This part holds a display's light guide in place on its circuit board and carries the glass in front of it. Take the guide's centre on the board's face as datum, in mm. The guide is 45 x 34 x 2, with a 0.2 film of the same outline on each side. Side-firing LEDs stand on the board along the guide's right edge, in a strip 2.2 wide and 28 high. The glass is 48 x 38, centred on the guide, and rests on your part. Its legs run down to the board in two rows, above and below, with their inner faces 38.0 apart. The board is 1.6 thick and has two 1.5 holes, at (18, 17.9) and (-18, -17.9); soldering follows on its far side, so nothing may stand out there. As little light as possible should be lost at the edges. It sits indoors, near mains parts, so V-0. We build 10,000 a year.

Light that reaches the edge should go back into the guide, so I mould the ring in white V-0 ABS. It surrounds guide and films with 0.15 mm of play. At 2.4 mm high it matches their stack exactly, so the glass shuts them in.

The walls are 1.5 mm thick. That makes the ring 37.3 mm high, which passes between the rows of legs with 0.35 mm on either side and still gives the glass a full ledge above and below. On the right the ring steps out into a bay for the LEDs, which stay right against the guide's edge.

Two pegs of 1.2 mm, diagonally opposite, locate it in the board's holes. They are 1.2 mm long, shorter than the board is thick, so they leave the far side flat. The shape has no undercut, and a plain two-part mould makes it.

CAD program (CadQuery, mm):

```python
"""Backlight frame. Rings the light guide, bays the LEDs and carries the glass"""

import cadquery as cq

DRAFT = 1
PLAY = 0.15
GUIDE, GUIDE_T, FILM = (45, 34), 2, 0.2
FRAME_WALL, FRAME_H, LED_BAY = 1.5, GUIDE_T + 2 * FILM, (2.2, 28)
PEG_D = 1.2
PEGS = [(s * 18, s * (GUIDE[1] / 2 + PLAY + FRAME_WALL / 2)) for s in (-1, 1)]


def grown(size, by):
    return size[0] + 2 * by, size[1] + 2 * by


def rounded_plate(size, by):
    return (
        cq.Workplane("XY")
        .rect(*grown(size, by))
        .extrude(FRAME_H)
        .edges("|Z")
        .fillet(0.5 + by)
    )


def guide_and_bay(by):
    bay = rounded_plate((2 * LED_BAY[0], LED_BAY[1]), by).translate((GUIDE[0] / 2, 0, 0))
    return rounded_plate(GUIDE, by).union(bay)


frame = guide_and_bay(PLAY + FRAME_WALL).cut(guide_and_bay(PLAY))
pegs = cq.Workplane("XY").pushPoints(PEGS).circle(PEG_D / 2).extrude(-PEG_D, taper=DRAFT)

result = frame.union(pegs)
```
